A hand lever on an outdoor switch is held by a plunger that is lifted by a pull tab. A padlock must be able to stop the lift. This part is the fixed half that the padlock passes through.

Datum: the plunger's axis and the top face of its barrel.

- Barrel: Ø23. The part is fixed permanently on its top.
- Plunger tail: Ø8.85, rises 7 mm through the part.
- Pull tab: its foot comes to rest 3 mm above the barrel, on this part. Its upright, 24 wide, has its outer face 16 mm from the axis and an outer bend radius of 6. With the plunger down, its Ø7 padlock hole is at height 17.
- Padlock shackle: 6 mm.
- Somebody may tug the locked tab with 250 N.
- 600 a year, for use in all weathers.

The tab is an angle, so the fixed half is a matching angle just outside it. It is laser-cut from 3 mm S235 sheet, 24 mm wide, and bent once. The 3 mm foot is also the seat on which the tab comes to rest. A Ø10 hole in it lets the plunger's tail pass freely.

The upright's inner face stands 16.5 mm from the axis, which leaves 0.5 to the sliding tab. The inside bend radius of 3 lies clear of the tab's outer radius of 6. The padlock hole is Ø7 at height 17, in line with the tab's only when the plunger is down. The upright ends at 26, with 5.5 mm of steel above the hole and corners rounded to 4.

A tug of 250 N acts 6.5 mm outside the barrel's edge. It bends the foot with 1.6 N·m, about 45 MPa. The lug is welded on, then plated and painted with the handle.

CAD program (build123d, mm):

```python
"""Lock lug."""

from build123d import *

BARREL_TOP = 54
LUG_T, LUG_W, LUG_HEEL, LUG_TOP, LUG_CORNER, LUG_HOLE = 3, 24, -11, 80, 4, 10
LOCK_LUG_X = 18
PADLOCK_Z = 71
PADLOCK_D = 7


def bent_section(plane, points, t, radii):
    """The section of a strip t thick along a centre line, with an inside radius at each corner."""
    line = [Vector(*p) for p in points]
    ways = [(b - a).normalized() for a, b in zip(line, line[1:])]
    lefts = [Vector(-w.Y, w.X) for w in ways]
    mitres = [lefts[0], *((a + b) / (1 + a.dot(b)) for a, b in zip(lefts, lefts[1:])), lefts[-1]]
    left, right = ([p + m * (side * t / 2) for p, m in zip(line, mitres)] for side in (1, -1))
    with BuildSketch(plane) as section:
        with BuildLine():
            Polyline(*right, *reversed(left), close=True)
        make_face()
        for k, r in enumerate(radii, 1):
            inner, outer = (left, right) if ways[k - 1].cross(ways[k]).Z > 0 else (right, left)
            fillet(section.vertices().sort_by_distance(inner[k])[0], r)
            fillet(section.vertices().sort_by_distance(outer[k])[0], r + t)
    return section.sketch


z = BARREL_TOP
upright = LOCK_LUG_X
hole = LUG_HOLE

with BuildPart() as p:
    extrude(bent_section(Plane.XZ, [(LUG_HEEL, LUG_T / 2), (upright, LUG_T / 2), (upright, LUG_TOP - z)], LUG_T, (LUG_T,)), LUG_W / 2, both=True)
    fillet(p.edges().filter_by(Axis.X).group_by(Axis.Z)[-1], LUG_CORNER)
    Hole(hole / 2)
    with Locations((upright, 0, PADLOCK_Z - z)):
        Cylinder(PADLOCK_D / 2, 2 * LUG_T, rotation=(0, 90, 0), mode=Mode.SUBTRACT)

result = p.part
```
